- Connects the side port of a vacuum pot to a cap or a second pump line.
- Datum: the face that presses on the seal. The seal is a bonded ring 22/13.7 mm across and 1.5 mm thick.
- Inward: a steel socket with a G1/4 female thread, whose inner end lies 15 mm from the datum. Nothing may stand past it, since a pail slides by.
- Outward: a cap or hose fitting with a G1/4 female thread. The cap closes on the nipple's end with a rubber disc, and its 18 mm rim stops on a shoulder 9 mm behind that end.
- Load: tightened with 10 N m; full vacuum inside.
- Meets air, resin vapour and washing water at 10 to 40 °C.
- Yearly need: 300.

Two male threads and a spanner grip make this a turned part from hexagon bar. Brass C360 cuts cleanly and doesn't rust in washing water. The 19 mm hexagon is 5 mm thick: one face presses on the seal, the other stops the cap.

The inner stub is 15 mm long and ends level with the socket. The outer thread is 9 mm long, as the cap needs. Both have a relief 11.3 mm across and 2 mm wide beside the hexagon, so that mating parts can close fully.

The bore is 8 mm, which leaves a 1.65 mm wall at the reliefs. Tightening with 10 N m pulls with about 10 / (0.2 x 0.01316) = 3.8 kN. Over the 50 mm² left there, that is 76 MPa, which the brass carries.

CAD program (CadQuery, mm):

```python
"""Side nipple."""

from math import cos, radians, tan
import cadquery as cq

G14, G_PITCH = 13.16, 1.337  # ISO 228 G1/4, for both threads
PORT_AF = 19
PORT_HEX = 5
PORT_THREAD = 9
PORT_STUB = 15
PORT_BORE = 8


def turned(outline):
    """A solid round piece, from the (radius, z) corners of its outline."""
    points = [(0, outline[0][1]), *outline, (0, outline[-1][1])]
    return cq.Workplane("XZ").polyline(points).close().revolve(360, (0, 0, 0), (0, 1, 0))


def hex_outline(af, z0, z1):
    """The turned outline that bevels a hexagon's corners at 30 degrees."""
    flat, corner = af / 2 - 0.2, af * 0.6
    bevel = (corner - flat) * tan(radians(30))
    return [(flat, z0), (corner, z0 + bevel), (corner, z1 - bevel), (flat, z1)]


def hexagon(af, height):
    return (
        cq.Workplane("XY")
        .polygon(6, af / cos(radians(30)))
        .extrude(height)
        .intersect(turned(hex_outline(af, 0, height)))
    )


def relief(d, pitch):
    """Diameter and width of a male thread's relief."""
    return round(d - 1.4 * pitch, 1), round(1.5 * pitch, 1)


def stub(d, length, pitch):
    """A male thread below z = 0, with its relief and chamfer."""
    root, width = relief(d, pitch)
    return turned([
        (root / 2, 0),
        (root / 2, -width),
        (d / 2, -width),
        (d / 2, (d - root) / 2 - length),
        (root / 2, -length),
    ])


result = (
    hexagon(PORT_AF, PORT_HEX)
    .union(stub(G14, PORT_STUB, G_PITCH))
    .union(
        stub(G14, PORT_THREAD, G_PITCH)
        .rotate((0, 0, 0), (1, 0, 0), 180)
        .translate((0, 0, PORT_HEX))
    )
    .faces(">Z")
    .workplane(origin=(0, 0, 0))
    .hole(PORT_BORE)
)
```
